We need a clip that joins two plastic floor plates edge to edge, pushed on by hand from below before they go into an aquarium. Take the seam as x = 0 and the glass they stand on as z = 0.

Both plates have a notch in the skirt at the seam, 26.4 mm long and 1.8 mm high from the glass. Inside each skirt are three ribs at 9 mm pitch along the seam. They end 6.4 mm from the seam up to z 9, then step back to 5.7 mm, which leaves a square shelf facing up. The deck's underside is 11.9 mm above the glass at its lowest here. Nothing may stand below the glass line.

When the pair is lifted by one side, each clip carries a folding moment of about 100 N mm. The plates are HIPS. The clip stays in fresh water for years. Quantity: 180,000 a year.

A U-shaped spring does the job in one piece: a back in the notches and a leg up each side, with a jaw over the shelves. It is moulded in HIPS, like the plates, as one section 26 mm long, drafted from its middle.

The wall is 1.6 mm, so the back stays inside the 1.8 mm notch. The jaws stand 5.5 mm from the seam and must spread 0.9 mm each to pass the ribs. Leg and back bend together at about 24 N/mm, so the force is 22 N a leg and the stress 22 x 8.5 / 11 = 17 MPa, against 25.

Once home, the jaws still press 0.2 mm on the ribs and draw the plates together. Their undersides are square, so they don't slip off the shelves. Sloped tips lead them on, and end at 11.5 mm, under the deck.

The model, in CadQuery:

```python
"""Plate clip. Its legs are drawn free: they spring open on the hook ribs of both plates."""

import math

import cadquery as cq

CORE_DRAFT = 0.5
ROOT_R = 0.4  # inside corners
PLAY = 0.2
PLATE_W = 235
SLOT_PITCH = 5.7
SLOTS = 40
CLIP_L, CLIP_T, CLIP_H, CLIP_LEAD, CLIP_PINCH = 26, 1.6, 11.5, 1.8, 0.2
HOOK_Z = 9
HOOK_DEPTH = 0.7
WINDOW_W = 1.3  # at the hooks, of the outermost slot above them
WINDOW_X = (SLOTS - 1) / 2 * SLOT_PITCH
HOOK_ROOT = PLATE_W / 2 - WINDOW_X - WINDOW_W / 2  # from the seam

inside, jaw = HOOK_ROOT + HOOK_DEPTH + PLAY / 2, HOOK_ROOT - CLIP_PINCH
outside, outer_r = inside + CLIP_T, ROOT_R + CLIP_T

section = (
    cq.Workplane("XZ")
    .moveTo(-outside + outer_r, 0)
    .lineTo(outside - outer_r, 0)
    .tangentArcPoint((outside, outer_r), relative=False)
    .lineTo(outside, HOOK_Z)
    .lineTo(outside - HOOK_DEPTH, CLIP_H)
    .lineTo(inside, CLIP_H)
    .lineTo(jaw, CLIP_H - CLIP_LEAD)
    .lineTo(jaw, HOOK_Z)
    .lineTo(inside, HOOK_Z)
    .lineTo(inside, CLIP_T + ROOT_R)
    .tangentArcPoint((inside - ROOT_R, CLIP_T), relative=False)
    .lineTo(-inside + ROOT_R, CLIP_T)
    .tangentArcPoint((-inside, CLIP_T + ROOT_R), relative=False)
    .lineTo(-inside, HOOK_Z)
    .lineTo(-jaw, HOOK_Z)
    .lineTo(-jaw, CLIP_H - CLIP_LEAD)
    .lineTo(-inside, CLIP_H)
    .lineTo(-outside + HOOK_DEPTH, CLIP_H)
    .lineTo(-outside, HOOK_Z)
    .lineTo(-outside, outer_r)
    .tangentArcPoint((-outside + outer_r, 0), relative=False)
    .close()
    .val()
)

# the section narrows by the draft from the middle to both ends
draft = CLIP_L / 2 * math.tan(math.radians(CORE_DRAFT))
end = section.offset2D(-draft, "intersection")[0].moved(cq.Location((0, -CLIP_L / 2, 0)))
half = cq.Solid.makeLoft([section, end], True)

result = cq.Workplane(obj=half).mirror("XZ", union=True)
```
